A robot turns on a hollow reducer in its base, and the cables rise through the middle. This part brings the belt's torque to the reducer's hollow input shaft. Datum: the lower end face of that shaft.

- The shaft's end is 54 mm across and 36 mm in the bore, with six M4 threads, 5.5 mm deep, on a 45 mm circle.
- A tube, 34 mm outside, passes through the middle and turns slowly with the arm.
- Belt: HTD 5M, 12 mm wide, 68 teeth, its middle 5.5 mm below the datum. The motor's pulley has 36 teeth and two flanges, on 72.3 mm centres.
- The belt is slid on from below.
- Free height: from 7 mm above the datum to 15 mm below.
- Torque up to 8.4 N m at 4,000 rpm.
- Low inertia is wanted, and teeth that last.
- Make 400 a year.

Belt length and centre distance leave one choice, 42 teeth, which makes the tips 65.7 mm across. The motor's pulley has flanges and guides the belt, so this one has none and the belt slides straight on.

I turn the body from 6061 to keep the inertia low, mill the tooth form and hard anodise it against wear. It is 14 mm wide for a 12 mm belt.

A recess 54 mm across and 2 mm deep centres it on the shaft's end. The tooth grooves still leave 3.7 mm of metal round it. The 36 mm bore clears the tube by 1 mm all round.

From below, a second recess 4.5 mm deep sinks the screw heads. It leaves a web of 7.5 mm, so that 12 mm screws reach 4.5 mm into the threads. Friction under the six screws carries the torque: 8.4 / 0.0225 / 6 = 62 N each.

CAD program (CadQuery, mm):

```python
"""J1 ring pulley. Screwed to the end of a hollow input shaft.
Drawn in the drive's frame: z points up, and the shaft's lower end face, the datum, lies at z = -39.5."""

import math
import cadquery as cq

LEAD_IN = 0.5
CLEAR = {4: 4.5}

# The hollow input shaft
bore, in_d, in_pcd, in_screw, in_end = 36, 54, 45, 4, 39.5
INPUT_SCREWS = 6

# HTD 5M. groove: its diameter; tip: the radius at its mouth; flank: degrees
pitch, land, depth, groove, tip, flank = 5, 0.57, 2.16, 3.2, 0.48, 6

# middle: the belt's height in the drive's frame; the belt, 3.7 thick, passes a gap of 4.5 between motor pulley and reducer
width, driven, middle = 12, 42, -45
RING_PULLEY_SINK = 4.5
RING_PULLEY_PILOT = 2

# Its top, the face that meets the input shaft, and its underside
top = RING_PULLEY_PILOT - in_end
face = -in_end
under = middle - (width / 2 + 0.5)

tip_r = driven * pitch / (2 * math.pi) - land
groove_r = tip_r - depth + groove / 2  # the radius on which the grooves' centres lie


def toothed():
    """The pulley's outline: each round groove flares through its flanks and two tip radii."""
    slope, half_pitch = math.radians(flank), math.pi / driven
    corner = tip_r - tip
    mouth = math.asin((groove / 2 + tip - groove_r * math.sin(slope)) / corner) + slope
    cx, cy = corner * math.cos(mouth), corner * math.sin(mouth)

    def on_tip(angle):
        return cx + tip * math.cos(angle), cy + tip * math.sin(angle)

    # One side of a groove that lies on +x, from its bottom out to the land
    flank_in = (groove_r - groove / 2 * math.sin(slope), groove / 2 * math.cos(slope))
    flank_out = on_tip(slope - math.pi / 2)
    tip_middle = on_tip((slope - math.pi / 2 + half_pitch) / 2)
    land_end = on_tip(half_pitch)
    side = [flank_in, flank_out, tip_middle, land_end]
    points = [(x, -y) for x, y in reversed(side)] + [(groove_r - groove / 2, 0)] + side

    line = cq.Workplane("XY", origin=(0, 0, under))
    for k in range(driven):
        c, s = math.cos(math.tau * k / driven), math.sin(math.tau * k / driven)
        p = [(x * c - y * s, x * s + y * c) for x, y in points]
        line = line.lineTo(*p[0]) if k else line.moveTo(*p[0])
        line = (
            line.threePointArc(p[1], p[2])
            .lineTo(*p[3])
            .threePointArc(p[4], p[5])
            .lineTo(*p[6])
            .threePointArc(p[7], p[8])
        )
    return line.close()


pulley = toothed().extrude(top - under)

# Bore, and the pilot recess that takes the end of the shaft
pulley = (
    pulley.faces(">Z").workplane(origin=(0, 0, 0))
    .cboreHole(bore, in_d, top - face)
    .faces(">Z").edges(cq.selectors.RadiusNthSelector(-1))
    .chamfer(0.6 * LEAD_IN)
)

# Sunk seat of the screws
pulley = (
    pulley.faces("<Z").workplane(origin=(0, 0, 0))
    .circle(in_pcd / 2 + in_screw)
    .cutBlind(-RING_PULLEY_SINK)
)

# Screw holes
pulley = (
    pulley.faces(">Z").workplane(origin=(0, 0, 0))
    .polarArray(in_pcd / 2, 0, 360, INPUT_SCREWS)
    .hole(CLEAR[in_screw])
)

result = pulley
```
